At each end of a small four-wheeled field robot, one piece closes the suspension bay and holds the outer ends of its pins. Measured from the robot's middle and the ground, two arm pivots lie at ±40 / 125 mm and two tie bars at ±134 / 218 mm, all ending in 11 mm spigots 7 mm long with M8 threads; two 12 mm damper pins pass through at ±34 / 223 mm. On its outside it carries a nose cover on four M5 studs, 8 mm long, at ±110 / 168 and ±110 / 220 mm, and a 4.4 mm lamp cable crosses it at 0 / 196 mm. A wheel striking a stone puts 1.9 kN on a damper pin and 1.7 kN on a pivot. Stay within 155 mm of the middle, where the hubs swing, and between 95 and 260 mm above the ground. It works in mud and rain; 120 are needed a year.

The plate has to hold six pins in line and take a nose cover, and all its features lie in one plane. So it is a flat piece of 5052-H32, laser-cut, tumbled and powder-coated with threads and pin seats masked.

It is 8 mm thick. The spigots are 7 mm long, so a washer and screw clamp the plate against each pin's shoulder before they meet the spigot. The same 8 mm gives the M5 studs their full length of thread. At a damper pin the pressure is 1,900 N / (12 × 8 mm) = 20 MPa, which is low for this alloy.

The spigot holes are 11.3 mm. The damper pins get 12.2 mm, because they only pass through. The outline follows the pins: 298 mm wide at the tie bars, leaving 15 mm from their centres to the edge, and tapering to about 120 mm below the pivots. A 12 mm hole takes the lamp cable with its grommet.

CAD program (CadQuery, mm):

```python
"""Outer bulkhead."""

import math
import cadquery as cq

BOTH = (1, -1)
TYRE_D = 250
AXLE_Z = TYRE_D / 2
NOSE_SCREWS = [(s * x, z) for x, z in ((110, 220), (110, 168)) for s in BOTH]
LAMP_Z = 196
LAMP_HOLE = 12
PIVOT_X = 40
ARM_EYE = (98, 38)
SHOCK_L = 120
SHOCK_ANGLE = 30
EYE_BORE = 12
BULKHEAD_T = 8
TIE_BAR_AT, OUTER_BULKHEAD_HALF = (134, 218), 149
SHOCK_TOP = (PIVOT_X + ARM_EYE[0] - SHOCK_L * math.cos(math.radians(SHOCK_ANGLE)),
             AXLE_Z + ARM_EYE[1] + SHOCK_L * math.sin(math.radians(SHOCK_ANGLE)))


def symmetric(half):
    """A closed outline from its half at +x."""
    return [*half, *((-x, y) for x, y in reversed(half))]


SPIGOT = 11
PINS = [(s * x, z) for x, z in ((PIVOT_X, AXLE_Z), TIE_BAR_AT) for s in BOTH]
DAMPER_PINS = symmetric([SHOCK_TOP])
NOSE_POST_TAP = 5

plate = (
    cq.Workplane("XY")
    .polyline(symmetric([(64, AXLE_Z - 19), (OUTER_BULKHEAD_HALF, 180), (OUTER_BULKHEAD_HALF, 238)]))
    .close()
    .extrude(BULKHEAD_T)
    .edges("|Z")
    .fillet(12)
    .faces(">Z")
    .workplane(origin=(0, 0, BULKHEAD_T))
    .pushPoints(PINS)
    .hole(SPIGOT + 0.3)
    .pushPoints(DAMPER_PINS)
    .hole(EYE_BORE + 0.2)
    .pushPoints([(0, LAMP_Z)])
    .hole(LAMP_HOLE)
    .pushPoints(NOSE_SCREWS)
    .hole(NOSE_POST_TAP)
)

result = plate
```
